Under the beam of a gantry robot hangs an upright 40 mm square tube, and from its front face this arm reaches forward, level, to carry a sheet-metal drip tray. Measured from that face, the tray's centreline lies 390 mm ahead, its front edge 580 mm ahead, and its two M6 screws come down from above at 250 and 530 mm; the tray must lie flat on the arm. Tray and collected oil put about 400 N on each arm in an oily, splashed place, and 120 arms are needed a year.

A cantilever of this length wants a stiff, light section that welds squarely to the upright, so I use the same 40 mm square tube in S235 with a 3 mm wall. At the root the load gives 400 N × 0.39 m = 156 N m. Divided by a section modulus of 4.9 cm³, that is 32 MPa, and the arm itself bends less than 1 mm.

The arm is sawn to 580 mm and ends flush with the tray's front edge.

A 3 mm wall holds only three turns of an M6 thread. The top wall therefore has two 9 mm holes for rivet nuts, at 250 and 530 mm. They are countersunk 1.5 mm so that the nuts sit flush and the tray lies flat.

The part in CadQuery (millimetres):

```python
"""Hanger arm, drawn on end: z = 0 is the upright's front face, z runs forward and +y is up."""

import cadquery as cq

TRAY_Y = -410
TRAY_W = 380
TRAY_SCREW_PITCH = 280
BAR, BAR_WALL, BAR_R = 40, 3, 4.5  # square tube of the upright and the arm
TRAY_FRONT = TRAY_Y - TRAY_W / 2
HANGER_ARM_L = -TRAY_FRONT - BAR / 2
RIVET_NUT, RIVET_SINK = {5: (7, 11), 6: (9, 13), 10: (13, 21)}, 1.5  # hole and length of the countersunk rivet nuts


def rounded_bar(size, length, r):
    return cq.Workplane("XY").rect(size, size).extrude(length).edges("|Z").fillet(r)


def square_bar(length, holes=(), thread=6):
    """Square tube along z, with holes for rivet nuts in its +y wall at the given heights."""
    bar = rounded_bar(BAR, length, BAR_R).cut(rounded_bar(BAR - 2 * BAR_WALL, length, BAR_R - BAR_WALL))
    if not holes:
        return bar
    d = RIVET_NUT[thread][0]
    return (
        bar.copyWorkplane(cq.Workplane("ZX", origin=(0, BAR / 2, 0)))
        .pushPoints([(z, 0) for z in holes])
        .cskHole(d, d + 2 * RIVET_SINK, 90, depth=BAR_WALL)
    )


length = HANGER_ARM_L

result = square_bar(length, [length - (TRAY_W + side * TRAY_SCREW_PITCH) / 2 for side in (-1, 1)])
```
